Between the 540-size motor and the plastic gearbox of a radio-controlled crawler sits a part that holds the motor and sets its gear mesh; 5,000 are needed a year. Taking the gearbox input shaft as datum (x to the truck's left, z up), the gearbox offers M3 holes at (16.3, 14.2), (-21.4, 3.0) and (-16.1, -14.5), and the shaft's end turns at the datum with a nut up to 8.1 mm across its corners. The motor is 36 mm across with a 13 mm pilot and two M3 holes 25 mm apart, weighs 160 g, runs hot and gives 0.18 N m stalled; its 0.6 module pinion, of 10 to 18 teeth as the owner likes, drives a 56-tooth gear on the input shaft, with the motor in the direction (-4.4, 20.5).

Pinions of 10 to 18 teeth put the motor 0.6 x 66 / 2 = 19.8 to 0.6 x 74 / 2 = 22.2 mm from the input shaft. The pilot hole and both screw holes are therefore slots that allow 1.2 mm either way from 21 mm, along the line between the two shafts.

The motor is hot and hangs from its face, so the part is a flat sheet of aluminium 5052, 2 mm thick. It spreads the heat and keeps it from going straight into the plastic. At 5,000 a year, a die that pierces and blanks the sheet makes every hole in place, and tumbling takes off the burrs.

The outline is a band drawn round the motor, the input shaft and the three gearbox screws, with no inward corners. A 10 mm hole clears the shaft's end and its nut.

The part in build123d (millimetres):

```python
"""Motor plate. Lies as it is punched: its x and y are the truck's x and z. The gearbox input shaft is at (10, 124), not at the origin."""

from math import acos, atan2, cos, degrees, dist, radians, sin
from build123d import *

DRAFT = 1
CLEAR = {2: 2.2, 2.5: 2.7, 3: 3.2}  # clearance holes
LEFT, RIGHT = 1, -1
SIDES = {LEFT: "left", RIGHT: "right"}
FINE = 0.6
MOTOR_TEETH = (14, 56)
INPUT = (10, 124)
MOTOR_LEAN = 12
MOTOR_CENTRES = FINE * sum(MOTOR_TEETH) / 2
MOTOR = (INPUT[0] - MOTOR_CENTRES * sin(radians(MOTOR_LEAN)), INPUT[1] + MOTOR_CENTRES * cos(radians(MOTOR_LEAN)))
PLATE_T = 2
MOTOR_SCREW = 12.5
MOTOR_ADJUST = 1.2
PLATE_SCREW_R = 21.6
PLATE_SCREW_ANGLES = (41, 172, 222)
SKETCH_PLANES = {"X": (Plane.YZ, 1), "Y": (Plane.XZ, -1), "Z": (Plane.XY, 1)}


def polar(radius, angle, about=(0, 0)):
    return about[0] + radius * cos(radians(angle)), about[1] + radius * sin(radians(angle))


def heading(a, b):
    return degrees(atan2(b[1] - a[1], b[0] - a[0]))


def disc(d, at=(0, 0)):
    return Face(Wire.make_circle(d / 2, Plane((*at, 0))))


def hull(*circles):
    """The band round circles (d, centre) that are listed anticlockwise."""
    ring = list(zip(circles, circles[1:] + circles[:1]))
    normals = [heading(a, b) - degrees(acos((da - db) / 2 / dist(a, b))) for (da, a), (db, b) in ring]
    edges = []
    for k, ((da, a), (db, b)) in enumerate(ring):
        start, span = normals[k - 1], (normals[k] - normals[k - 1]) % 360
        edges += [Edge.make_three_point_arc(*[polar(da / 2, start + span * f, a) for f in (0, 0.5, 1)]),
                  Edge.make_line(polar(da / 2, normals[k], a), polar(db / 2, normals[k], b))]
    return Face(Wire(edges))


def slot(d, a, b):
    return hull((d, a), (d, b))


def prism(outline, a, b, axis="Z", draft=DRAFT):
    """The outline, true at level a, drawn along the axis to level b and narrowing by its draft."""
    plane, sign = SKETCH_PLANES[axis]
    solid = Solid.extrude(outline, (0, 0, sign * (b - a)))
    if draft:
        walls = [f for f in solid.faces() if abs(f.normal_at().Z) < 0.5]
        solid = solid.draft(walls, Plane((0, 0, 0), z_dir=(0, 0, sign * (b - a))), draft)
    return solid.moved(plane.offset(sign * a).location)


def pad(outline, a, b, axis="Z", draft=DRAFT):
    add(prism(outline, a, b, axis, draft))


def cut(*solids):
    add(list(solids), mode=Mode.SUBTRACT)


PLATE_SCREWS = [polar(PLATE_SCREW_R, a, INPUT) for a in PLATE_SCREW_ANGLES]
MOTOR_SCREWS = [polar(s * MOTOR_SCREW, MOTOR_LEAN, MOTOR) for s in SIDES]
MOTOR_SLOTS = [(d, polar(MOTOR_ADJUST, MOTOR_LEAN - 90, at), polar(MOTOR_ADJUST, MOTOR_LEAN + 90, at)) for d, at in ((13.1, MOTOR), *[(CLEAR[3], at) for at in MOTOR_SCREWS])]
PLATE_HOLES = [(10, INPUT), *[(CLEAR[3], at) for at in PLATE_SCREWS]]
PLATE_CORNERS = [(40, INPUT), (8.4, PLATE_SCREWS[0]), (36, MOTOR), (8.4, PLATE_SCREWS[1]), (8.4, PLATE_SCREWS[2])]

with BuildPart() as sheet:
    pad(hull(*PLATE_CORNERS), 0, PLATE_T, draft=0)
    cut(*[prism(slot(*s), 0, PLATE_T, draft=0) for s in MOTOR_SLOTS], *[prism(disc(*h), 0, PLATE_T, draft=0) for h in PLATE_HOLES])

result = sheet.part
```
